The top of a sealed loudspeaker cube passes the whole load to the cord it hangs on. Use the cord's axis and the plane of the wall tops as datums. The walls run from a 136 to a 160 mm square. Four wooden bars inside them, 2 mm below the datum plane, lie 47 to 68 mm from the axis; each has a pilot for a 3.5 x 30 screw, 57.5 mm out. On the axis sits an M12 cable gland: 15 mm of thread, a seal 1.2 mm thick when tight, a 24 mm washer 2.5 mm thick and a 5 mm locknut, 17 mm across flats. A steel bracket presses up from inside with 400 N, on two feet 26 mm wide, 21 to 38 mm either side of the axis, and is kept in place by 3.5 x 12 screws at 31 mm. A terminal block hangs on a 2.9 x 16 screw, 26 mm to one side, at right angles to the feet. Yearly need: 150.

With 200 N on each foot and the walls 47 mm further out, a 12 mm board sees 200 x 47 / (90 x 12² / 6) = 4.4 MPa, counting only the wood left beside the gland recess and screw holes. Birch plywood takes that easily.

That thickness is too much for the gland: seal, board, washer and nut would need 20.7 mm of thread. A 30 mm recess, 6 mm deep, in the underside brings it down to 14.7 mm and leaves room round the nut.

A 2 mm rebate all round leaves a 135.6 mm spigot that centres the lid in the walls and rests on the bars. The lid is glued there and screwed to each bar through a countersunk 4 mm hole, 22.5 mm in from the edge. Pilots for bracket and block stop 9.5 mm deep, so they do not leak. The lower outer edge has a 0.7 mm chamfer, which makes the seam a clean line. The underside is routed, the countersinks are drilled from above, and the lid is painted with its glue faces masked.

CAD program (OpenSCAD, mm):

```openscad
// Lid.

$fn = 96;

EDGE = 160;
BOARD = 12;
HALF = EDGE / 2;
INNER = HALF - BOARD;
LIP = 10;  // edge of the lid that shows above its rebate
REBATE = BOARD - LIP;  // cut from the inner face, so that no fit depends on the sheet's thickness
SEAM = 0.7;  // the lid's lower edge is broken
FIT = 0.2;  // room for glue round the spigot
SPIGOT = 2 * (INNER - FIT);  // of the lid, between the walls
CLEAT = 21;
CLEAT_AXIS = INNER - CLEAT / 2;
CLEARANCE = 4;
COUNTERSINK = 7;
PILOT = 2.5;
PILOT_DEPTH = 9.5;
GLAND_HOLE = 12.5;
WELL_D = 30;
WELL_DEPTH = 6;
BRIDGE_PITCH = 62;
BLOCK_AT = [0, -26];
BLOCK_PILOT = 2;
BRIDGE_SCREWS = [for (side = [-1, 1]) [side * BRIDGE_PITCH / 2, 0]];

eps = 0.01;

// Rebated all round for the walls; inner face on z = 0.
module end_panel() {
    linear_extrude(REBATE + eps)
        square(SPIGOT, center = true);
    translate([0, 0, REBATE])
        hull() {
            linear_extrude(LIP)
                square(EDGE - 2 * SEAM, center = true);
            translate([0, 0, SEAM])
                linear_extrude(LIP - SEAM)
                    square(EDGE, center = true);
        }
}

// Blind hole from the inner face.
module inner_hole(d, depth) {
    translate([0, 0, -eps])
        cylinder(d = d, h = depth + eps);
}

// Through hole, countersunk at 90 degrees from the outer face.
module csk_hole() {
    translate([0, 0, -eps])
        cylinder(d = CLEARANCE, h = BOARD + 2 * eps);
    translate([0, 0, BOARD - COUNTERSINK / 2])
        cylinder(r1 = 0, r2 = COUNTERSINK / 2 + eps, h = COUNTERSINK / 2 + eps);
}

module lid() {
    difference() {
        end_panel();
        inner_hole(GLAND_HOLE, BOARD + eps);
        inner_hole(WELL_D, WELL_DEPTH);
        for (at = BRIDGE_SCREWS)
            translate(at) inner_hole(PILOT, PILOT_DEPTH);
        translate(BLOCK_AT) inner_hole(BLOCK_PILOT, PILOT_DEPTH);
        for (angle = [0 : 90 : 270])
            rotate(angle) translate([CLEAT_AXIS, 0]) csk_hole();
    }
}

lid();
```
